A survey drone's rear motor and its speed controller need a cover that keeps rain off and leads cooling air over them at up to 26 m/s. The cover stands on a shelf that falls 9° toward the tail and begins at a step, above which the fuselage's back stands 8 mm higher. From a datum on the shelf's centre line, 10 mm aft of this step, the controller, 30 mm wide and 8 high, lies from 9 mm ahead to 52 aft. The motor's axis runs level at the datum's height; its mounting plate stands 101 to 104 aft, 44 wide and round on top, with an ear 28 above the axis, and the 42 mm motor follows, 50 long. The space beyond 145 aft belongs to the propeller. The shelf is 60 mm wide at the datum and 64 at the rear, with pilot holes for 2.2 mm tapping screws 17, 77 and 117 aft, at 27.5, 28.5 and 29.1 to each side. 100 are needed a year.

The cover carries only air loads, so it can be a thin shell. At 100 a year a forming tool isn't worth its price; I sinter it in PA12 with a 1.2 mm wall, standing on its mouth.

Two arched sections, 126 mm apart and joined by straight lines, make the shape. The front is left fully open as a scoop of about 1,450 mm², and the back is open round the motor, so air passes controller and motor in one line. Its way is tightest round the mounting plate, where about 460 mm² stay open. The roof falls from 38 to 29 mm above the datum. Inside, it clears the mounting plate's ear by 1.4 mm, which sets the height there. The sides clear the turning motor by over 3.5 mm.

A 6.5 mm flange along each foot follows the sloping shelf and takes three 2.5 mm holes, so the cover lifts off with six screws. It ends 19 mm short of the propeller's space.

By itself the cover doesn't keep the rain off. The controller's front 9 mm and the motor's last 28 stand outside it, and in flight rain blows straight in at the scoop, which has to stay open for the cooling air. So I ask the controller's designer to coat its board all over with 0.1 to 0.2 mm of silicone, leaving the heat sink and the plugs' contacts bare, and to seal each plug in a glue-lined shrink sleeve; the cover leaves 49 mm for the plugs between controller and mounting plate. Until both are done, the drone mustn't fly in rain. The motor's enamelled windings bear the wet, but its bearings want oil afterwards.

CAD program (build123d, mm):

```python
"""Cowl. x runs to the left, y aft and z up; the brief's datum lies at x = 0, y = 340, z = 216."""

import math
from build123d import *

ADD = Mode.ADD
CUT = Mode.SUBTRACT
WALL = 1.2
COWL = [(340, 24, 254), (466, 26, 245)]  # y, half width, top
COWL_FLANGE, COWL_SCREWS = 6.5, (357, 417, 457)
SHELF_Z, SHELF_SLOPE = 216, 9  # the flat under the cowl, at its mouth


def tan(degrees):
    return math.tan(math.radians(degrees))


def barrel(d, ends, axis="z", at=(0, 0), mode=ADD):
    """A cylinder along an axis between two ends; `at` gives the other two coordinates."""
    centre = list(at)
    centre.insert("xyz".index(axis), sum(ends) / 2)
    with Locations(tuple(centre)):
        Cylinder(d / 2, abs(ends[1] - ends[0]), rotation={"x": (0, 90, 0), "y": (90, 0, 0), "z": (0, 0, 0)}[axis], mode=mode)


def other(vector, side=-1):
    vector = Vector(vector)
    return Vector(side * vector.X, vector.Y, vector.Z)


def both(*places, even="y"):
    """Each place on the left and its image on the right, for a piece that is symmetric in its own x, y or z."""
    image = lambda p: Plane(other(p.origin), x_dir=other(p.x_dir) * (-1 if even == "x" else 1), z_dir=other(p.z_dir) * (-1 if even == "z" else 1))
    return [place for left in places for place in (left, image(Plane(left)).location)]


def shelf_z(y):
    return SHELF_Z - (y - COWL[0][0]) * tan(SHELF_SLOPE)


def cowl_screw(y):
    (front, narrow, _), (back, wide, _) = COWL
    return Pos(narrow + (wide - narrow) * (y - front) / (back - front) + COWL_FLANGE / 2, y, shelf_z(y)) * Rot(-SHELF_SLOPE, 0, 0)


with BuildPart() as cowl:
    for y, half, top in COWL:
        foot, waist, inner, tip = shelf_z(y), top - half, half - WALL, half + COWL_FLANGE
        with BuildSketch(Plane.XZ.offset(-y)):
            with BuildLine():
                Polyline((half, waist), (half, foot + WALL), (tip, foot + WALL), (tip, foot), (inner, foot), (inner, waist))
                mirror(about=Plane.YZ)
                ThreePointArc((half, waist), (0, top), (-half, waist))
                ThreePointArc((inner, waist), (0, top - WALL), (-inner, waist))
            make_face()
    loft(ruled=True)
    with Locations(*both(*map(cowl_screw, COWL_SCREWS))):
        barrel(2.5, (-1, 3), mode=CUT)

result = cowl.part
```
